Front end of a 28 kg servo motor: it carries the shaft's front bearing and bolts the motor to a machine. Distances run rearward from the mounting face.
- Machine: 180 mm square outline, pilot 114.3 +0/-0.025, four M12 screws on a 200 circle at 45°.
- Bearing 45 x 85 x 19, front face at 13, inserted from the front.
- Bearing retainer, 106 across: seat at 6.5, four M5 on a 95 circle at 45°.
- Motor frame: joint face at 18, bore 163 H6 and 8 deep, four M10 threads on a 183 circle, the first at 30°. The joint must be watertight.
- Windings fill radius 49 to 75 from 27 onward; the rotor begins at 39.
- Loads: 2.3 kN radial and 630 N axial at the bearing, 71.1 N m reaction.
- Coolant splash; the seat runs up to 80 °C.
- 6,000 a year.

The bearing seat must stay tight when warm. Aluminium would open it by 85 x 11e-6 x 60 = 0.06 mm, so I use grey iron, which grows much like the bearing. Sand casting suits the volume and gives the ring pocket and cored bore; the fits are then turned from both sides.

The web is 8.5 to 10 mm thick, with four ribs between hub and spigot. The hub is 108 mm across where there is room, then narrows to a 94 mm nose that reaches under the windings. About 4.6 mm of iron remains round the rear of the seat. The bearing rests there on a shoulder with a 76 mm hole.

An 8 mm spigot of 162.99 mm centres the frame and carries an O-ring groove. The M10 heads sink into counterbores 11 mm deep and stay 1 mm below the mounting face. A shallow relief ring, 124 to 156 mm, leaves contact near the pilot and out by the mounting screws.

CAD program (CadQuery, mm):

```python
"""Front flange."""

from math import cos, radians, sin, tan
import cadquery as cq

EDGE_BREAK = 0.4  # chamfer on the cut edges that a hand meets
PITCH = {2.5: 0.45, 3: 0.5, 4: 0.7, 5: 0.8, 6: 1, 10: 1.5, 12: 1.75}
CLEARANCE = {2.5: 2.7, 3: 3.4, 4: 4.5, 5: 5.5, 6: 6.6, 10: 11}
FLANGE, FLANGE_T, FLANGE_CORNER = 180, 18, 28
MOUNT_PCD, MOUNT_D = 200, 13.5
PILOT_D, PILOT_H = 114.29, 3.2
RELIEF_ID, RELIEF_OD, RELIEF_DEPTH = 124, 156, 1.5
TIE_PCD, TIE_ANGLE, TIE_SINK_D, TIE_SINK = 183, 30, 17.5, 11
RECESS_D, RECESS_AT = 106.6, 6.5
SAND_STOCK, FLANGE_PARTING, FLANGE_DRAFT = 2.5, 2, 1.5
INGATE_W, INGATE_H = 40, 12
HUB_END, HUB_HOLE, HUB_D, WEB_AT, FLANGE_RIB = 36, 76, 108, 10, 6
HUB_KNEE, HUB_NOSE_D = 22, 94  # the hub's nose reaches in under the coil heads
SPIGOT_D = 162.99
SPIGOT_L = 8
SPIGOT_ID = 150
ORING_D = 160
ORING_GROOVE = 2.7
ORING_FROM_FACE = 4
FRONT_BEARING, FRONT_BEARING_AT = (45, 85, 19, 12, 10), 13  # 6209
HOUSING_PLAY = 0.01
RETAINER_PCD = 95
RETAINER_TAP = (14, 17)  # thread and drill depth


def polar(radius, angle):
    return radius * cos(radians(angle)), radius * sin(radians(angle))


def circle_of(radius, count, start=0):
    return [polar(radius, start + k * 360 / count) for k in range(count)]


def lean(length, angle):
    return length * tan(radians(angle))


TIES = circle_of(TIE_PCD / 2, 4, TIE_ANGLE)
MOUNTS = circle_of(MOUNT_PCD / 2, 4, 45)
RETAINER_SCREWS = circle_of(RETAINER_PCD / 2, 4, 45)


def turned(points):
    """A round piece, from the (radius, z) points of its half section."""
    return cq.Workplane("XZ").polyline(points).close().revolve(360, (0, 0, 0), (0, 1, 0))


def discs(points, d, height):
    return cq.Workplane("XY").pushPoints(points).circle(d / 2).extrude(height)


def tapped_hole(d, depths):
    """A blind tapped hole from z = 0 up: thread, tap drill and drill point."""
    thread, drilled = depths
    core = round(d - PITCH[d], 1) / 2
    return turned([(0, 0), (d / 2, 0), (d / 2, thread), (core, thread), (core, drilled), (0, drilled + lean(core, 20))])


def spigot_profile(face, way):
    """A housing spigot with its O-ring groove, from the joint face to the tip."""
    r, root = SPIGOT_D / 2, ORING_D / 2
    steps = [(r, 0), (r, ORING_FROM_FACE - ORING_GROOVE / 2), (root, ORING_FROM_FACE - ORING_GROOVE / 2), (root, ORING_FROM_FACE + ORING_GROOVE / 2),
             (r, ORING_FROM_FACE + ORING_GROOVE / 2), (r, SPIGOT_L - 0.6), (r - 0.6, SPIGOT_L)]
    return [(radius, face + way * z) for radius, z in steps]


FRONT_SEAT_R = (FRONT_BEARING[1] + HOUSING_PLAY) / 2
FRONT_BEARING_END = FRONT_BEARING_AT + FRONT_BEARING[2]
FLANGE_BORE = [(RECESS_D / 2 + 0.4, -PILOT_H), (RECESS_D / 2, 0.4 - PILOT_H), (RECESS_D / 2, RECESS_AT), (FRONT_SEAT_R + 0.6, RECESS_AT), (FRONT_SEAT_R, RECESS_AT + 0.6),
               (FRONT_SEAT_R, FRONT_BEARING_END), (HUB_HOLE / 2, FRONT_BEARING_END), (HUB_HOLE / 2, HUB_END + 1)]
FLANGE_FACE = [(PILOT_D / 2 - 0.5, -PILOT_H), (PILOT_D / 2, 0.5 - PILOT_H), (PILOT_D / 2, 0)]


def flange_plate():
    """The square plate, drafted both ways from the parting plane, with its screw holes."""
    outline = cq.Sketch().rect(FLANGE, FLANGE).vertices().fillet(FLANGE_CORNER)
    parting = (0, 0, FLANGE_PARTING)
    front = cq.Workplane("XY", origin=parting).placeSketch(outline).extrude(-FLANGE_PARTING, taper=FLANGE_DRAFT)
    rear = cq.Workplane("XY", origin=parting).placeSketch(outline).extrude(FLANGE_T - FLANGE_PARTING, taper=FLANGE_DRAFT)
    return (
        rear.union(front)
        .cut(discs(MOUNTS, MOUNT_D, FLANGE_T))
        .cut(discs(TIES, TIE_SINK_D, TIE_SINK))
        # The rim and the open holes' mouths are broken on both faces
        .faces("<Z or >Z").edges().chamfer(EDGE_BREAK)
        .cut(discs(TIES, CLEARANCE[10], FLANGE_T))
    )


def flange_ingate():
    """At the lower edge; its stub is milled flush."""
    top = FLANGE_PARTING + INGATE_H
    half, half_top = INGATE_W / 2, INGATE_W / 2 - lean(INGATE_H, 5)
    return (
        cq.Workplane("XZ", origin=(0, -FLANGE / 2, 0))
        .polyline([(-half, FLANGE_PARTING), (half, FLANGE_PARTING), (half_top, top), (-half_top, top)])
        .close()
        .extrude(-5)
    )


front, tip = -SAND_STOCK, FLANGE_T + SPIGOT_L
cast_tip = tip + SAND_STOCK
hub, nose = HUB_D / 2, HUB_NOSE_D / 2

# Pilot, spigot and hub
core = turned([(0, -PILOT_H), *FLANGE_FACE, *spigot_profile(FLANGE_T, 1), (SPIGOT_ID / 2 - 3, tip), (SPIGOT_ID / 2 - 3, cast_tip),
               (nose + 0.3, cast_tip), (nose - 0.2, HUB_END), (0, HUB_END)])

relief = (
    cq.Sketch()
    .polygon([(RELIEF_ID / 2 - 0.8, front), (RELIEF_ID / 2 + 0.3, RELIEF_DEPTH), (RELIEF_OD / 2 - 0.3, RELIEF_DEPTH),
              (RELIEF_OD / 2 + 0.8, front), (RELIEF_ID / 2 - 0.8, front)])
    .vertices(">Y")
    .fillet(2)
)

# Ring pocket between hub and spigot, with four ribs
pocket = (
    cq.Sketch()
    .polygon([(hub, WEB_AT), (SPIGOT_ID / 2 - 1, WEB_AT), (SPIGOT_ID / 2, cast_tip), (nose + 0.3, cast_tip),
              (hub - 0.6, HUB_KNEE), (hub, WEB_AT)])
    .vertices("<Y")
    .fillet(4)
)
rib_from, rib_to = hub - 4, SPIGOT_ID / 2 + 3
ribs = (
    cq.Workplane("XY", origin=(0, 0, WEB_AT - 1))
    .polarArray((rib_from + rib_to) / 2, 0, 360, 4)
    .rect(rib_to - rib_from, FLANGE_RIB + 1)
    .extrude(FLANGE_T - WEB_AT + 3, taper=2.5)
)

flange = (
    flange_plate()
    .union(flange_ingate())
    .union(core)
    .cut(cq.Workplane("XZ").placeSketch(relief).revolve(360, (0, 0, 0), (0, 1, 0)))
    .cut(cq.Workplane("XZ").placeSketch(pocket).revolve(360, (0, 0, 0), (0, 1, 0)))
    .union(ribs)
    .cut(turned([(0, -PILOT_H), *FLANGE_BORE, (0, HUB_END + 1)]))
)
for x, y in RETAINER_SCREWS:
    flange = flange.cut(tapped_hole(5, RETAINER_TAP).translate((x, y, RECESS_AT)))

result = flange
```
